- Four power leads leave a motor's casting and enter a connector that is turned by hand above it. This part holds them, so that the twist doesn't reach the joints below.
- It sits in a cast, rounded-square way: 19.3 across with corners of about R8, measured 3.3 below the connector's face. The way narrows inward by 1.5° a side.
- Leads: 1.6 over the insulation, at (4, 3), (-3.5, 2.3), (-3.5, -2) and (1.5, -4.3) from the way's centre.
- The connector's foot closes the way from above, so the part's top must stay below its face.
- The casting reaches about 110 °C. Sealing against water is done elsewhere.
- 20,000 a year.

What counts here is grip, on the leads and in the hole, at 110 °C for years. Silicone stays soft at that heat. The part is flat, so a steel-rule die cuts it from 2.5 mm sheet and no mould is needed.

It is 19.9 across, 0.6 more than the way at its mid-height, with corners of R8.2 to match. The squeeze holds it by friction alone: the taper adds only 0.05 of squeeze for each millimetre that the part slides deeper, so it is no stop.

The four holes are 1.5 for leads of 1.6, so each lead is gripped lightly and can still be pulled to length during wiring. The two nearest holes keep 2.8 mm of rubber between them, more than the sheet's thickness, so the web doesn't tear as the leads are drawn through.

CAD program (CadQuery, mm):

```python
"""Lead grommet. It holds the four power leads in their cast way, so that the crimped joints below don't feel the connector turn.

z = 0 is its underside, 4.5 below the connector's face; Z points toward the connector, and X and Y start at the way's centre.
"""

import math
import cadquery as cq

LEAD_WAY = 19.5
LEAD_D, GROMMET_T, GROMMET_DEPTH, GROMMET_TIGHT, LEAD_WAY_R, LEAD_WAY_DRAFT = 1.6, 2.5, 4.5, 0.6, 8, 1.5
GROMMET_HOLE = LEAD_D - 0.1  # it grips the lead
LEAD_PLACES = [(4, 3), (-3.5, 2.3), (-3.5, -2), (1.5, -4.3)]  # earth and three phases in the rubber grommet


def tan(degrees):
    return math.tan(math.radians(degrees))


GROMMET_W = LEAD_WAY - 2 * (1 + GROMMET_DEPTH - GROMMET_T / 2) * tan(LEAD_WAY_DRAFT) + GROMMET_TIGHT
GROMMET_R = LEAD_WAY_R + (GROMMET_W - LEAD_WAY) / 2

grommet = (
    cq.Workplane("XY")
    .rect(GROMMET_W, GROMMET_W)
    .extrude(GROMMET_T)
    .edges("|Z")
    .fillet(GROMMET_R)
    .cut(cq.Workplane("XY").pushPoints(LEAD_PLACES).circle(GROMMET_HOLE / 2).extrude(GROMMET_T))
)

result = grommet
```
